A small gearbox for a vacuum's side brush needs its upper half, which holds the motor and the top ends of the gear shafts. Take the output shaft's axis as origin and the joint with the lower half as z = 0. The motor, 32 mm across, stands at (-2, 37) with its face at z 3.2, a 6.2 x 1.9 mm pilot and two M2.5 holes 22 mm apart; its screws go in from the gear side. The output shaft carries a 21.9 mm wheel that runs up to z 4.9, then a 4 mm bush from z 5 to 8 with up to 33 N sideways, and its 2 mm tip ends at z 12.9. Two 2 mm gear pins, fixed in the lower half at (3.4, 13.6) and (-2.1, 24.3), rise to z 8.5 and 2.9; the gears on them end at z 5.7 and 1.55. Four 2 mm thread-forming screws come from below at (-0.4, -15.1), (14.5, 5.3), (19, 36.7) and (-9.8, 11.9), reaching z 5.1, and a 6 mm chassis post passes at (16.5, -6.2). The lower half also holds a sensor board, its top at z -6.5, which must be kept down at (-11.4, 39.5), and has an ear at (-10.8, 55), flush with the joint, whose M2.5 pan head screw goes in from above. Build rate: 500,000 a year, for dusty indoor use.

At this volume a PC-ABS moulding can combine motor seat, bearing seat and cover. It parts at the joint face, and its walls are drafted upward from there.

The motor stands in a slotted cup on a 1.5 mm floor. The cup is at least 0.2 mm wider than the can, so the 6.3 mm pilot bore alone centres the motor, and gear centres do not depend on a large drafted bore.

The shaft's bush presses into a 3.98 mm seat in a boss with 1.4 mm of wall round it; only the seat's top 0.3 mm stands in the post above, with 0.7 mm of wall at the flats. Above it a flatted 6.4 mm post, bored 2.4 mm, surrounds the shaft's tip. A bore open at the top would let dust fall onto the bush, so it ends at z 13.4, which clears the tip by 0.2 mm when the shaft floats up by 0.3 mm, and the post rises to z 14.2 to give it a 0.8 mm roof.

The gear pins' seats are 2.05 mm, a slip fit, because the pins are already fixed in the other half and must find their holes as the case closes. Each screw gets a 1.6 mm pilot hole and enters it by 5.1 mm, point included. A rebate, 0.9 mm deep, takes the lower half's 0.8 mm lip.

The chassis post's hole narrows by its draft from 6.4 mm at its top to 6.2 mm at the joint. A hole 0.2 mm smaller would leave a 6 mm post no play there. The lower half's designer is asked to open its 6.0 mm hole for the same post to 6.2 mm.

CAD program (CadQuery, mm):

```python
"""Upper case. The joint face, z = 0 in the brief, is at z = 26.5 (SPLIT) here."""

import math
import cadquery as cq


def polar(radius, angle, about=(0, 0)):
    return (about[0] + radius * math.cos(math.radians(angle)), about[1] + radius * math.sin(math.radians(angle)))


def bearing(start, end):
    """The direction from one point to another, in degrees."""
    return math.degrees(math.atan2(end[1] - start[1], end[0] - start[0]))


def crossing(a, from_a, b, from_b):
    """The point at these distances from a and b, on the right of the line from a to b."""
    span = math.dist(a, b)
    corner = math.acos((from_a**2 + span**2 - from_b**2) / (2 * from_a * span))
    return polar(from_a, bearing(a, b) - math.degrees(corner), a)


WALL = 1.4
RIB = 1.0
DRAFT, RIB_DRAFT = 1.0, 0.6
LIP_HEIGHT, LIP_PLAY = 0.8, 0.1
LEAD_IN = 0.3
PIN_PRESS = 0.02
RUN = 0.2  # play of a moulded bore on what it runs on
MODULE = 0.5
FACE = 3.0
PINION_TEETH, FIRST_TEETH, SECOND_TEETH, WHEEL_TEETH = 14, 37, 34, 42


def centres(teeth, other_teeth, module=MODULE):
    return module * (teeth + other_teeth) / 2


PIVOT = (0, 0)
MOTOR = (-2, 37)
SECOND = polar(centres(PINION_TEETH, WHEEL_TEETH), 76)
FIRST = crossing(MOTOR, centres(PINION_TEETH, FIRST_TEETH), SECOND, centres(PINION_TEETH, SECOND_TEETH))
HOME_ANGLE = -47
PILOT_D = 1.6
BOSS_D = 4.6
PIN_SEAT_D = 2.05
PIN_BOSS_D = 3.9
SECOND_PIN = 14
SECOND_PIN_Z = 21.0
MOTOR_Z, MOTOR_TURN = 29.7, 18
CAN_D = 32
MOTOR_PILOT_D = 6.2
MOTOR_HOLES = 22
MOTOR_SCREW_D = 2.5
CASE_BOTTOM, SPLIT, DECK, CUP_RIM = 18.2, 26.5, 34.2, 37.1
FLOOR, CEILING, CUP_UNDERSIDE = CASE_BOTTOM + WALL, DECK - WALL, MOTOR_Z - 1.5
DRUM_R, SECOND_LOBE_R, FIRST_LOBE_R, CUP_R = 12.8, 11.6, 12.0, 17.6
WAIST_R, DECK_EDGE = 2.6, 0.6
CUP_SLOT_ANGLE, CUP_SLOT_W, CUP_SLOT_FLARE = 163, 2.6, 1.6
POST_D, POST_TOP, POST_FLATS, POST_FLAT_ANGLE = 6.4, 40.7, 5.4, 48
POST_ROOF = 0.8  # keeps dust off the shaft's bush; the tip stays 0.2 below it when the shaft floats up
PIN_CAP_D, PIN_CAP_TOP = 4.4, 36.1
DIMPLE_AT, DIMPLE_D = (4.6, -6), 3.2
SCALLOP_AT, SCALLOP_D, SCALLOP_DEPTH = polar(15.6, -56), 8.6, 1.2
PANEL_FROM, PANEL_TO = 178, 243
FRONT_BOSS, RIGHT_BOSS, REAR_BOSS = (-0.4, -15.1), (14.5, 5.3), (19, 36.7)
LEFT_BOSS = crossing(FIRST, FIRST_LOBE_R + WAIST_R, PIVOT, DRUM_R + WAIST_R)
BOSS_ROOTS = {FRONT_BOSS: (-0.4, -11), RIGHT_BOSS: (10, 6), LEFT_BOSS: (-6, 12), REAR_BOSS: (13, 36.7)}
BOSS_TOP = 32.2
RING_AT, RING_D, RING_BORE = (16.5, -6.2), 9.4, 6.2  # for a 6 mm post of the chassis, which has 0.2 of play at the joint
HOOK_AT, HOOK_R, HOOK_BOTTOM, HOOK_TOP = (-19.5, 24), 3.7, 23.5, 29.9
REAR_EAR = polar(20, 116, MOTOR)
EAR_ROOM_D = 5.5  # the wall is hollowed above the lower half's ear, for the head of its M2.5 screw
SECOND_Z = 24.6
WHEEL_Z = 28.1
SECOND_H = 7.6
END_PLAY = 0.1
BUSH_H = 3.0
TIP_BUSH_D = 4.0
SHAFT_TIP_D = 2.0
KNURL_TOP = WHEEL_Z + FACE + END_PLAY
TIP_BUSH_Z = KNURL_TOP + 0.3  # the shaft floats between its two bushes; at the top, the wheel's teeth are 0.6 clear
MAGNET_AT = (-32, 12.8)
SENSOR_AT = polar(math.hypot(*MAGNET_AT), bearing(PIVOT, MAGNET_AT) + HOME_ANGLE)
SENSOR_T = 0.8
SENSOR_Z = FLOOR - 0.4
SENSOR_ANGLE = 82
SENSOR_POST, SENSOR_POST_D = polar(7.4, SENSOR_ANGLE, SENSOR_AT), 2.6


def halfway(start, end):
    """The direction in the middle of an anticlockwise turn, in degrees."""
    return start + (end - start) % 360 / 2


def disc(at, diameter):
    return cq.Workplane("XY").moveTo(*at).circle(diameter / 2)


def fan(inner, outer, start, end, about=PIVOT):
    """A part of a ring, between two angles."""
    middle = (start + end) / 2
    return (
        cq.Workplane("XY")
        .moveTo(*polar(outer, start, about))
        .threePointArc(polar(outer, middle, about), polar(outer, end, about))
        .lineTo(*polar(inner, end, about))
        .threePointArc(polar(inner, middle, about), polar(inner, start, about))
        .close()
    )


def belt(circles):
    """The outline of a belt that runs anticlockwise round circles (centre, radius)."""
    pairs = list(zip(circles, circles[1:] + circles[:1]))
    normals = [bearing(a, b) - math.degrees(math.acos((ra - rb) / math.dist(a, b))) for (a, ra), (b, rb) in pairs]
    first, first_r = circles[0]
    outline = cq.Workplane("XY").moveTo(*polar(first_r, normals[-1], first))
    for k, ((a, ra), (b, rb)) in enumerate(pairs):
        middle = halfway(normals[k - 1], normals[k])
        outline = outline.threePointArc(polar(ra, middle, a), polar(ra, normals[k], a))
        outline = outline.lineTo(*polar(rb, normals[k], b))
    return outline.close()


def bar(start, end, width):
    return belt([(start, width / 2), (end, width / 2)])


def flatted(diameter, across, angle=0):
    """A circle with two flats."""
    radius = diameter / 2
    corner = math.degrees(math.acos(across / diameter))
    return (
        cq.Workplane("XY")
        .moveTo(*polar(radius, angle + corner))
        .threePointArc(polar(radius, angle + 90), polar(radius, angle + 180 - corner))
        .lineTo(*polar(radius, angle + 180 + corner))
        .threePointArc(polar(radius, angle + 270), polar(radius, angle + 360 - corner))
        .close()
    )


def case_outline(inset=0.0, cup=CUP_R):
    """Drum, two gear lobes and motor cup, with a hollow blend between each and the next."""
    lobes = [(PIVOT, DRUM_R, 1.5), (SECOND, SECOND_LOBE_R, 1.4), (MOTOR, cup, 1.4), (FIRST, FIRST_LOBE_R, WAIST_R)]
    pairs = list(zip(lobes, lobes[1:] + lobes[:1]))
    blends = [crossing(a, ra + blend, b, rb + blend) for (a, ra, blend), (b, rb, _) in pairs]
    outline = cq.Workplane("XY").moveTo(*polar(DRUM_R - inset, bearing(PIVOT, blends[-1]), PIVOT))
    for k, ((a, ra, blend), (b, _, _)) in enumerate(pairs):
        start, end = bearing(a, blends[k - 1]), bearing(a, blends[k])
        outline = outline.threePointArc(polar(ra - inset, halfway(start, end), a), polar(ra - inset, end, a))
        start, end = bearing(blends[k], b), bearing(blends[k], a)
        outline = outline.threePointArc(
            polar(blend + inset, halfway(start, end), blends[k]), polar(blend + inset, start, blends[k])
        )
    return outline.close()


def prism(sketch, bottom, top):
    return sketch.extrude(top - bottom).translate((0, 0, bottom))


def drafted(sketch, wide, narrow, draft=DRAFT):
    """Extrudes a sketch from one height to another, up or down, narrowing by the draft."""
    return sketch.extrude(narrow - wide, taper=draft).translate((0, 0, wide))


def boss(at, diameter, wide, narrow, draft=DRAFT):
    """A round drafted boss or pocket, with that diameter at the first height."""
    height = abs(narrow - wide)
    radii = (diameter / 2, diameter / 2 - height * math.tan(math.radians(draft)))
    if narrow < wide:
        radii = radii[::-1]
    return cq.Workplane(obj=cq.Solid.makeCone(*radii, height, cq.Vector(*at, min(wide, narrow))))


def bore(at, diameter, mouth, end, lead_in=0.0):
    """A straight hole from the height of its mouth to another."""
    hole = prism(disc(at, diameter), min(mouth, end), max(mouth, end))
    if lead_in:
        hole = hole.union(
            boss(at, diameter + 2 * lead_in, mouth, mouth + math.copysign(1.5 * lead_in, end - mouth), 45)
        )
    return hole


def cored(at, diameter, mouth, end, lead_in=0.0):
    """A deep hole, with the draft of its core pin; it has that diameter half way down."""
    at_mouth = diameter + abs(end - mouth) * math.tan(math.radians(RIB_DRAFT))
    hole = boss(at, at_mouth, mouth, end, RIB_DRAFT)
    if lead_in:
        hole = hole.union(
            boss(at, at_mouth + 2 * lead_in, mouth, mouth + math.copysign(1.5 * lead_in, end - mouth), 45)
        )
    return hole


room = (
    drafted(case_outline(WALL), SPLIT, CEILING)
    .cut(boss(MOTOR, 2 * CUP_R, DECK, CUP_UNDERSIDE))
    .cut(boss(SCALLOP_AT, SCALLOP_D + 2 * RIB, DECK, DECK - SCALLOP_DEPTH - RIB))
)
post = drafted(flatted(POST_D, POST_FLATS, POST_FLAT_ANGLE), DECK, POST_TOP).faces(">Z").edges().chamfer(LEAD_IN)
pin_cap = boss(SECOND, PIN_CAP_D, DECK, PIN_CAP_TOP, draft=3).faces(">Z").edges().fillet(0.4)
cup = boss(MOTOR, 2 * CUP_R, SPLIT, CUP_RIM).faces(">Z").edges().fillet(0.4)

# Deck over the gears, and the motor cup
part = (
    drafted(case_outline(cup=CUP_R - 0.8), SPLIT, DECK)
    .faces(">Z")
    .edges()
    .fillet(DECK_EDGE)
    .union(cup)
    .union(post)
    .union(pin_cap)
    .union(drafted(fan(DRUM_R - RIB, DRUM_R + 0.2, PANEL_FROM, PANEL_TO), SPLIT, DECK - 1))
)

# Screw bosses, and the ring ear with its tie to the right boss
for at, root in BOSS_ROOTS.items():
    part = part.union(drafted(bar(at, root, BOSS_D), SPLIT, BOSS_TOP))
part = (
    part.union(drafted(belt([(RING_AT, RING_D / 2), ((10.5, -1.5), 1), ((8.2, -8.4), 1)]), SPLIT, BOSS_TOP - 0.1))
    .union(drafted(bar((15.7, 4), (17.2, -2.5), RIB + 0.2), SPLIT, BOSS_TOP - 0.4))
    .union(
        prism(
            cq.Workplane("XY").polyline([(11, -3), (17, -3), (15.5, 4), (11, 4)]).close(),
            SPLIT,
            SPLIT + WALL,
        )
    )
)

# Cable hook and its keeper
for end in (HOOK_TOP, HOOK_BOTTOM):
    part = part.union(drafted(fan(HOOK_R - RIB - 0.1, HOOK_R, 172, 365, HOOK_AT), SPLIT, end))
part = part.union(drafted(belt([((-18.4, 28.4), 1), ((-15, 23.4), 1), ((-14, 29), 1)]), SPLIT, HOOK_TOP + 1.5))

# Gear room, and the rebate for the lower case's lip
rebate_top = SPLIT + LIP_HEIGHT + LIP_PLAY
rebate = prism(case_outline(WALL / 2), SPLIT, rebate_top).cut(
    prism(disc(REAR_EAR, EAR_ROOM_D + 2 * RIB), SPLIT, rebate_top)
)
part = part.cut(room).cut(rebate)

# Motor seat
half, foot = CUP_SLOT_W / 2, MOTOR_Z + 0.4
slot_plane = cq.Plane(
    origin=(*MOTOR, 0), xDir=(*polar(1, CUP_SLOT_ANGLE + 90), 0), normal=(*polar(1, CUP_SLOT_ANGLE), 0)
)
cup_slot = (
    cq.Workplane(slot_plane)
    .polyline([(-half, foot), (half, foot), (half + 0.2, CUP_RIM), (-half - CUP_SLOT_FLARE, CUP_RIM)])
    .close()
    .extrude(CUP_R + 1)
)
part = (
    part.cut(boss(MOTOR, CAN_D + 0.5, CUP_RIM, MOTOR_Z))
    .cut(cup_slot)
    .cut(bore(MOTOR, MOTOR_PILOT_D + 0.1, MOTOR_Z, CUP_UNDERSIDE, LEAD_IN))
)
for side in (0, 180):
    screw_at = polar(MOTOR_HOLES / 2, MOTOR_TURN + side, MOTOR)
    part = part.cut(bore(screw_at, MOTOR_SCREW_D + 0.3, MOTOR_Z, CUP_UNDERSIDE))

# Seats of the pins and the pivot shaft
part = (
    part.cut(bore(FIRST, PIN_SEAT_D, CUP_UNDERSIDE, MOTOR_Z, LEAD_IN / 2))
    .union(boss(SECOND, PIN_BOSS_D, CEILING, SECOND_Z + SECOND_H + 0.2))
    .cut(bore(SECOND, PIN_SEAT_D, SECOND_Z + SECOND_H + 0.2, SECOND_PIN_Z + SECOND_PIN + 0.2, LEAD_IN))
    .union(boss(PIVOT, TIP_BUSH_D + 2 * WALL, CEILING, TIP_BUSH_Z))
    .cut(bore(PIVOT, TIP_BUSH_D - PIN_PRESS, TIP_BUSH_Z, TIP_BUSH_Z + BUSH_H, LEAD_IN))
    .cut(cored(PIVOT, SHAFT_TIP_D + 2 * RUN, TIP_BUSH_Z + BUSH_H, POST_TOP - POST_ROOF))
)

# The post that keeps the sensor board in its seat
part = part.union(boss(SENSOR_POST, SENSOR_POST_D, CUP_UNDERSIDE, SENSOR_Z + SENSOR_T + END_PLAY))

# Holes and recesses of the outside
part = part.cut(boss(REAR_EAR, EAR_ROOM_D + 0.22, CUP_RIM, SPLIT, RIB_DRAFT))
for at in BOSS_ROOTS:
    part = part.cut(cored(at, PILOT_D, SPLIT, BOSS_TOP, LEAD_IN))
    part = part.cut(boss(at, PILOT_D + 0.6, BOSS_TOP, BOSS_TOP - 1.2, 3))
part = (
    part.cut(boss(RING_AT, RING_BORE + 0.2, BOSS_TOP, SPLIT))
    .cut(boss(polar(DRUM_R + 0.5, -35), 1.3, SPLIT, BOSS_TOP - 1.6))
    .cut(boss(DIMPLE_AT, DIMPLE_D, DECK, DECK - 0.4, 15))
    .cut(boss(SCALLOP_AT, SCALLOP_D, DECK, DECK - SCALLOP_DEPTH, 10))
)

result = part
```
